Hands and legs must be kept off the hot muffler under a garden tractor's nose, while air still reaches it. The muffler is 270 mm wide and 130 mm high, and its front face is the datum. Its two side bosses, tapped M8, lie 69 mm behind that face and 25 mm below the muffler's top, with their ends 330 mm apart. The guard is held there between the bosses and the frame's two cheeks, whose inner faces are 332 mm apart. The M8 screws come through the cheeks from outside. Stones and wet grass hit the guard, and the engine shakes it. The yearly need is 100,000.

Between boss and cheek there is 1 mm on each side, so the guard is 1 mm DC01 sheet, stamped, folded and painted black. It is a shallow U seen from above: two side tabs with 9 mm holes, two slanting corners and a flat front. The front's inner face stands 16.5 mm ahead of the muffler, which leaves an air gap.

At 163 mm high it covers the muffler's 130 mm with some to spare above and below. The front has 38 slots of 30 × 8 mm. They let air through, and their 8 mm height keeps most fingers out. Two larger windows near the bottom edge, 52 × 34 mm, would let fingers in: the upper 20 mm of each would lie straight in front of the muffler, only 16.5 mm ahead of it. So each of these two places has two slots instead, one above the other at the 21 mm pitch of the rest. The front's openings come to 86 cm², where the windows would make it 112 cm², and air also comes in at the open top and bottom.

The folds have a generous radius of about 4 mm and stiffen the thin sheet against shaking. The holes stay clear of the folds, so the blank is pierced flat.

The part in FreeCAD (millimetres):

```python
"""Muffler shield, drawn where it sits on the tractor.

The origin is on the floor under the middle of the rear axle, with x forward and z up.
The muffler's front face is at x = 1449 and its top at z = 370.
"""

import FreeCAD as App
import Part
from FreeCAD import Vector

SKIN = 1
LINK = 4
CLEAR = 9
EAR_Y = 170
SHIELD_SCREW = (1380, 345)

y, front = EAR_Y - LINK - SKIN / 2, 1466
back = 1362 + SKIN / 2

# The bent sheet: a block with rounded bends, open at the back, top and bottom
points = [(back, -y), (1398, -y), (front, -146), (front, 146), (1398, y), (back, y), (back, -y)]
outline = Part.Face(Part.makePolygon([Vector(px, py, 222) for px, py in points]))
block = outline.makeOffset2D(SKIN / 2, join=2).extrude(Vector(0, 0, 385 - 222))
bends = [e for e in block.Edges if e.BoundBox.ZLength > 1 and e.CenterOfMass.x > back]
block = block.makeFillet(4 + SKIN / 2, bends).Solids[0]
open_faces = [f for f in block.Faces if f.BoundBox.ZLength < 1 or f.CenterOfMass.x < back]
shield = block.makeThickness(open_faces, -SKIN, 1e-4)

# Slots only, down to the bottom edge: larger windows would let fingers through
x, half, r = front - 5, (30 - 8) / 2, 8 / 2
slot_edges = [
    Part.LineSegment(Vector(x, -half, -r), Vector(x, half, -r)),
    Part.Arc(Vector(x, half, -r), Vector(x, half + r, 0), Vector(x, half, r)),
    Part.LineSegment(Vector(x, half, r), Vector(x, -half, r)),
    Part.Arc(Vector(x, -half, r), Vector(x, -half - r, 0), Vector(x, -half, -r)),
]
slot = Part.Face(Part.Wire([edge.toShape() for edge in slot_edges])).extrude(Vector(10, 0, 0))
slots = [
    slot.translated(Vector(0, 44 * column - 110, 362 - 21 * row))
    for column in range(6)
    for row in range(7)
    if row < 6 or column in (1, 4)
]
screws = Part.makeCylinder(
    CLEAR / 2, 1200, Vector(SHIELD_SCREW[0], -600, SHIELD_SCREW[1]), Vector(0, 1, 0)
)

result = shield.cut(slots).cut(screws)
Part.show(result)
```
